The aluminium strut under a drone's arm ends in an open tube, 35 mm outside and 32 mm inside. It needs an end piece that bears against the socket in the arm.

With the tube's end as zero, the socket's flat aluminium roof is 4 mm above. The roof has a 20 mm hole in its middle. On one side, from 16 mm off the axis, it rises outward at 30°. The socket is open on that side; elsewhere its 35.2 mm bore surrounds the end piece right up to the roof. When the arm is swung back over the strut it may hang low, and then this slope has to slide up over the end piece, metal on the tube being unwelcome.

The landing load is 540 N straight down. A lock pin passes through the tube with its upper edge 32 mm below the end. River water and grit are present. It should need no lining up when it is fitted. Make 240 a year.

The piece has to slide under the aluminium slope without scoring it and then carry the landing, so I use a plastic, PET. It is round and small, so it is turned from bar, and being round it works in any rotation.

Nylon, PA6, would slide too, but it fails in river water. Soaked, it grows by about 2%, which takes a 35 mm head to 35.7 mm in the socket's 35.2 mm bore, where it jams, and a 31.8 mm plug to 32.4 mm in the 32 mm tube. PET grows by less than 0.1 mm here, so both still fit.

The head is 35 mm across, flush with the tube, and 4 mm thick, which fills the gap to the roof. Its upper edge slopes at 30° over the last 2 mm of height, so it meets the socket's slope along a line and not on a corner.

That leaves a flat 28 mm across. Less the roof's 20 mm hole, the contact is 305 mm², and 540 N makes 1.8 MPa, which is low for PET.

Below the head a 31.8 mm plug goes 14 mm into the tube, with 0.1 mm all round for adhesive. It ends 18 mm above the lock pin. A 1 mm bevel helps it in.

CAD program (build123d, mm):

```python
"""Strut cap, turned from PET bar: nylon would swell in water and jam."""

import math
from build123d import *

STRUT_D = 35
STRUT_WALL = 1.5
RAMP_ANGLE = 30
STRUT_CAP_T = 4
STRUT_CAP_L = 14


def slope(degrees):
    return math.tan(math.radians(degrees))


def spun(profile):
    """The face of a turned piece, from its (radius, z) corners."""
    return Face(Wire.make_polygon([(r, 0, z) for r, z in profile]))


def turned(*profiles):
    with BuildPart() as part:
        revolve(spun([p for profile in profiles for p in profile]), Axis.Z)
    return part.part


CAP_PLUG = STRUT_D / 2 - STRUT_WALL - 0.1
STRUT_CAP = [(CAP_PLUG - 1, -STRUT_CAP_L), (CAP_PLUG, 1 - STRUT_CAP_L), (CAP_PLUG, 0), (STRUT_D / 2, 0), (STRUT_D / 2, STRUT_CAP_T - 2)]
STRUT_CROWN = [(STRUT_D / 2 - 2 / slope(RAMP_ANGLE), STRUT_CAP_T), STRUT_CAP[-1]]

result = turned([(0, -STRUT_CAP_L)], STRUT_CAP, STRUT_CROWN[:1], [(0, STRUT_CAP_T)])
```
